- One half of the shield that catches metal vapour from the arc in a vacuum interrupter, before it coats the ceramic. Two halves stand back to back, one on each face of a copper ring.
- Datum: interrupter's axis, on the ring's face.
- Ring: 78 mm bore, 103 mm outside. Both go into the interrupter together, which is then brazed shut under vacuum.
- Ceramic tube outside: 90 mm bore, which the shield must not touch.
- Contacts inside: 56 mm across, and put in through the shield's open end. In the lower half, a moving cup 52 mm across also works in that opening.
- The next shield begins 64 mm from the datum, at another voltage.
- No mechanical load; high vacuum, arc heat, 12 kV.
- 7,200 a year.

The shield must surround the arc, stay off the ceramic and still let the contacts through its end. A drawn cup with a flange does this in one piece. I use 1 mm stainless steel, which withstands the brazing furnace and suits high vacuum. At 7,200 a year drawing tools are worthwhile.

The flange is 85 mm across. It laps the copper ring by 3.5 mm for the braze, and stays 2.5 mm inside the ceramic's bore.

The wall is 76 mm outside, 7 mm from the ceramic and 9 mm from the contacts' rims. It is 42 mm deep, so vapour leaving the contact gap sideways meets metal first. About 22 mm remain to the next shield.

The far end turns inward to a 64 mm opening. The 56 mm contacts pass it with 4 mm all round, and the moving cup with 6 mm. The turned edge has an outer radius of 5 mm, so the neighbouring shield faces a round bend and not a cut edge, where the field would concentrate. The moving cup, which has the moving contact's voltage, does face the cut edge of the opening, across only 6 mm. Sharp corners would concentrate the field there, so both corners of this edge have a radius of 0.4 mm and are polished free of burrs.

CAD program (CadQuery, mm):

```python
"""Centre shield. One half; the two are brazed to the seal ring, inside the ceramics' bore and clear of it."""

import cadquery as cq

SHIELD_T = 1
SHIELD_D = 76
SHIELD_FLANGE = 85
SHIELD_L = 42
SHIELD_MOUTH = 64
SHIELD_BEND = 4
SHIELD_ROOT = 1.5
SHIELD_EDGE = 0.4  # polished free of burrs: the moving cup is only 6 away
CENTRE_SHIELD = (SHIELD_FLANGE, SHIELD_ROOT, SHIELD_D, SHIELD_L, SHIELD_T, SHIELD_MOUTH, SHIELD_BEND, SHIELD_EDGE)  # flange: across, radius at its root; cup: across, deep, thick, opening, inner radius of the turned end, radius of the opening's corners


def hat(flange, root, d, depth, t, hole, radius, edge):
    """Half the section of a drawn cup that stands on its flange."""
    r = d / 2
    return (
        cq.Workplane("XZ")
        .moveTo(flange / 2, 0)
        .lineTo(flange / 2, t)
        .lineTo(r + root, t)
        .tangentArcPoint((r, t + root), relative=False)
        .lineTo(r, depth - t - radius)
        .tangentArcPoint((r - t - radius, depth), relative=False)
        .lineTo(hole / 2 + edge, depth)
        .tangentArcPoint((hole / 2, depth - edge), relative=False)
        .lineTo(hole / 2, depth - t + edge)
        .tangentArcPoint((hole / 2 + edge, depth - t), relative=False)
        .lineTo(r - t - radius, depth - t)
        .tangentArcPoint((r - t, depth - t - radius), relative=False)
        .lineTo(r - t, root + t)
        .tangentArcPoint((r + root, 0), relative=False)
        .close()
    )


shield = hat(*CENTRE_SHIELD).revolve(360, (0, 0, 0), (0, 1, 0))

result = shield
```
